Two small window doors, each 204 mm wide and 346 high, need a top and a bottom bar, which makes 240 bars a year. Each bar holds the edge of a 4 mm acrylic pane 153.4 mm wide, and joins the door's uprights by bought corner cleats of 10 × 14 mm section. The same bar stock must also make the uprights, whose hinges are held by M6 screws through the door's depth, 20 mm from its outer edge; the load is a hand's pull, indoors.

One hollow section can serve all four sides of the door, so each bar is only sawn. It is 30 mm wide and 18 deep.

A void of 10 × 14 mm, 2 mm inside the outer edge, takes the cleat. A groove 5 mm deep and 4.2 wide in the inner edge takes the pane, which sits 4.7 mm deep in it. Between void and groove lie 13 mm of solid metal, and there the uprights find their hinge threads.

The bar is 204 mm long over its outer edge, with a 45° mitre at each end. The mitres bring groove to groove at the corners and leave no open end. Both are alike, so one bar fits top and bottom. It has no holes: the crimped cleats hold the corners, and the grooves hold the pane.

CAD program (CadQuery, mm):

```python
"""Control door rail."""

import cadquery as cq

WIDTH = 1100
ROOF = 1750
BAR, HALF = 40, 20
POST_X = WIDTH / 2 - HALF
MID_RAIL_Z = 1340
TOP_RAIL_Z = ROOF - HALF
MULLION_X = 282
BAY_W = POST_X - MULLION_X - BAR
HIGH_BAY_H = TOP_RAIL_Z - MID_RAIL_Z - BAR
DOOR_GAP = 2
DOOR_T = 18
SASH_W, SASH_VOID, PANE_T, PANE_Y, GROOVE = 30, (10, 14), 4, 8, 5
CONTROL_DOOR = (BAY_W - 2 * DOOR_GAP, HIGH_BAY_H - 2 * DOOR_GAP)


def sash_bar(length):
    """Door profile: x from the door's edge, y from its face; a void for the corner cleats, a groove for the pane."""
    along = (False, False, True)
    void = cq.Workplane("XY").box(*SASH_VOID, length, centered=along).translate((2, 2, 0))
    groove = (
        cq.Workplane("XY")
        .box(GROOVE, PANE_T + 0.2, length, centered=along)
        .translate((SASH_W - GROOVE, PANE_Y, 0))
    )
    return (
        cq.Workplane("XY")
        .box(SASH_W, DOOR_T, length, centered=along)
        .edges("|Z")
        .fillet(1)
        .cut(void)
        .cut(groove)
    )


def sash(length):
    """A mitred bar of a framed door, along z about its middle."""
    mitres = (
        cq.Workplane("XZ")
        .polyline([(-length / 2, -length), (length / 2, 0), (-length / 2, length)])
        .close()
        .extrude(2 * DOOR_T, both=True)
    )
    return sash_bar(length).intersect(mitres)


result = sash(CONTROL_DOOR[0])
```
